A small follower rides in the grooved worm of a fishing reel's line guide, and this cap closes the hole in the zinc carriage through which the follower is put in. Measured from the worm's axis, the follower's 3.4 mm round stem ends at 8.15 mm and the carriage's flat boss, 6 mm wide, at 14.7 mm. The cap must keep the stem down in the groove yet leave it free to swivel. Owners open it with a small screwdriver to clean the worm, the reel gets wet, and 30,000 are needed a year.

The stem has to pass through the cap's own thread, which settles the size. M4 × 0.5 leaves a 3.5 mm core for the 3.4 mm stem. The usual M4 × 0.7 would leave 3.3 mm and block it.

Below its head the cap is 6.5 mm long, so its end stops 8.2 mm from the worm's axis. That gives the stem 0.05 mm: it can swivel but not climb out of the groove. The head is to seat on the boss, so that the gap comes from the lengths and not from how hard the owner tightens it. The long thread also spares the soft zinc when it is opened often.

The head is 5.6 mm across, within the boss, and 1.4 mm high, with a slot 0.8 mm wide and 0.7 mm deep. I cold head the cap in brass C260, roll the thread and chrome it against the wet.

Rolling leaves up to two pitches, 1 mm, of plain neck under the head, about 3.7 mm thick, which can't enter the 3.5 mm core of the carriage's thread. As drawn, that thread begins right at the boss's face, so the head would stand up to 1 mm off the boss, and the follower could climb out of its groove, which is only 0.95 mm deep. So I ask the carriage's designer for a counterbore 4.1 mm wide and 1.2 mm deep in the mouth of the hole. It takes the whole neck and still leaves 5.3 mm of thread.

CAD program (CadQuery, mm):

```python
"""Follower cap. z = 0 is the underside of the head, 14.7 mm from the worm's axis, and +z points away from the worm."""

import cadquery as cq

PLUG_THREAD, PLUG_L, PLUG_D, PLUG_H, PLUG_SLOT = (4, 0.5), 6.5, 5.6, 1.4, 0.8

result = (
    cq.Workplane("XY")
    .circle(PLUG_THREAD[0] / 2)
    .extrude(-PLUG_L)  # thread rolled to within 1 mm of the head; the neck needs the counterbore asked for in the carriage
    .union(cq.Workplane("XY").circle(PLUG_D / 2).extrude(PLUG_H))
    .cut(cq.Workplane("XY", origin=(0, 0, PLUG_H)).box(PLUG_D, PLUG_SLOT, PLUG_H))
)
```
